An inlet cover for a fan filter unit that runs in a cleanroom ceiling or on a tool's frame. The speed switch sits on the cover and is turned while the wheel runs. Sizes in mm from the fan axis on the flat top panel; x across, y along, z up.

- Keep fingers off the wheel's blades, which start 22 below the panel, yet pass 0.27 m³/s to a 220 mm inlet.
- Cover the inlet ring, 350 across, and the wheel's screw, 26.8 high.
- Lift off for service. The panel has M4 threads at x ±189, y 0 and ±150, and slots 13.5 x 1.8 at x -116 and -74, y 179.6.
- Carry the controls on an upright face at y 180: M3 screws at x -161 and -70, z 21.5. Switch and mains inlet pass through between x -147 and -79, z 11.5 to 31.5. Both sit in a face plate, 106 x 38, which the screws hold over the opening.
- Bear the push of plugging in a cord at x -93.
- House a control box, its top at z 43.2, behind that face.
- Take an M4 earth stud at x -180, y 98, z 12.
- Stay under 80 high; 3,000 a year.

One sheet of 0.76 mm zinc-coated steel, turret-punched and folded, gives grille, walls and feet together. The tray is 360 mm square, to clear the 350 mm ring, and 45 mm high, to clear the control box.

The grille has 10 mm square holes with 2.2 mm webs, 67% open. Whoever turns the switch is in reach of it, and the blades lie 66 mm below; ISO 13857 asks 25 mm behind a 10 mm square hole. A fingertip can still touch the wheel's screw, 18 mm below, but its head is smooth. Holes of 20 mm would take under a third of the punch hits and open 81%, but stop a hand and not a finger: they ask 120 mm, 54 more than there is. Holes of 12 mm ask 80 mm, still 14 too much. The 481 holes total 0.048 m², 1.3 times the inlet's 0.038 m², before the controls shade a few.

Two 16 mm feet take the six screws. The control wall has no foot, so two tongues, 12 mm wide and 3 mm long, drop into the panel's slots beside the mains inlet and carry the push of the plug.

A 78 x 24 mm window lets switch and inlet through. Corner reliefs keep the folds from tearing.

CAD program (CadQuery, mm):

```python
"""Guard."""

import cadquery as cq

T, BEND_R = 0.76, 1  # zinc-coated sheet, inner bend radius
EDGE = 9  # foot screws from the side walls
M3_HOLE = 3.4
M4_HOLE = 4.5
GUARD, GUARD_H, GUARD_FOOT = 360, 45, 16
GUARD_SCREWS = [(side * (GUARD / 2 + EDGE), y) for side in (-1, 1) for y in (-150, 0, 150)]
GUARD_WALL = GUARD - 2 * T - 0.4
TONGUES = [(x, (GUARD - T) / 2) for x in (-116, -74)]
TONGUE_W = 12
TONGUE_H = 3
GUARD_EARTH = (98, 12)  # stud in the side wall next to the knob
GRILLE_HOLE, GRILLE_PITCH = 10, 12.2  # wider holes let a finger reach the blades
GRILLE_ROWS = (12, 12, 12, 11, 11, 11, 10, 10, 9, 8, 7, 5, 2)  # holes each side of the middle one, from the middle row outward
CONTROL_Z = 21.5
BOX_SCREWS = (-161, -70)
PLATE_X = sum(BOX_SCREWS) / 2
CONTROL_WINDOW = (78, 24)  # in the guard, under the face plate


def grille():
    """The middles of the guard's holes."""
    rows = range(1 - len(GRILLE_ROWS), len(GRILLE_ROWS))
    return [(i * GRILLE_PITCH, j * GRILLE_PITCH) for j in rows for i in rows if abs(i) <= GRILLE_ROWS[abs(j)]]


side, corner = (GUARD - T) / 2, T + BEND_R

# top, side walls and feet
guard = (
    cq.Workplane("XZ")
    .moveTo(0, GUARD_H)
    .hLineTo(GUARD / 2 - corner)
    .tangentArcPoint((corner, -corner))
    .vLineTo(corner)
    .tangentArcPoint((BEND_R, -BEND_R))
    .hLineTo(GUARD / 2 + GUARD_FOOT)
    .vLineTo(0)
    .hLineTo(GUARD / 2 + BEND_R)
    .tangentArcPoint((-corner, corner))
    .vLineTo(GUARD_H - corner)
    .tangentArcPoint((-BEND_R, BEND_R))
    .hLineTo(0)
    .mirrorY()
    .extrude(GUARD_WALL / 2, both=True)
)
guard = guard.cut(
    cq.Workplane("XY", origin=(0, 0, GUARD_H))
    .rarray(GUARD, GUARD, 2, 2)
    .box(2 * corner, 2 * corner, 2 * corner)
)  # corner reliefs

# front and back walls
guard = guard.union(
    cq.Workplane("YZ")
    .moveTo(0, GUARD_H)
    .hLineTo(GUARD / 2 - corner)
    .tangentArcPoint((corner, -corner))
    .vLineTo(0)
    .hLineTo(GUARD / 2 - T)
    .vLineTo(GUARD_H - corner)
    .tangentArcPoint((-BEND_R, BEND_R))
    .hLineTo(0)
    .mirrorY()
    .extrude(GUARD / 2 - corner, both=True)
)
guard = guard.union(
    cq.Workplane("XY")
    .pushPoints([(0, -side), (0, side)])
    .rect(GUARD_WALL, T)
    .extrude(GUARD_H - corner)
)
guard = guard.union(cq.Workplane("XY").pushPoints(TONGUES).rect(TONGUE_W, T).extrude(-TONGUE_H))

guard = guard.cut(cq.Workplane("XY").pushPoints(GUARD_SCREWS).circle(M4_HOLE / 2).extrude(T))
guard = guard.cut(
    cq.Workplane("XY", origin=(0, 0, GUARD_H))
    .pushPoints(grille())
    .rect(GRILLE_HOLE, GRILLE_HOLE)
    .extrude(-T)
)

control = cq.Workplane("XZ", origin=(0, GUARD / 2, CONTROL_Z))
guard = guard.cut(control.center(PLATE_X, 0).rect(*CONTROL_WINDOW).extrude(T))
guard = guard.cut(
    cq.Workplane("XZ", origin=(0, GUARD / 2, CONTROL_Z))
    .pushPoints([(x, 0) for x in BOX_SCREWS])
    .circle(M3_HOLE / 2)
    .extrude(T)
)
guard = guard.cut(
    cq.Workplane("YZ", origin=(-GUARD / 2, 0, 0))
    .pushPoints([GUARD_EARTH])
    .circle(M4_HOLE / 2)
    .extrude(T)
)

result = guard
```
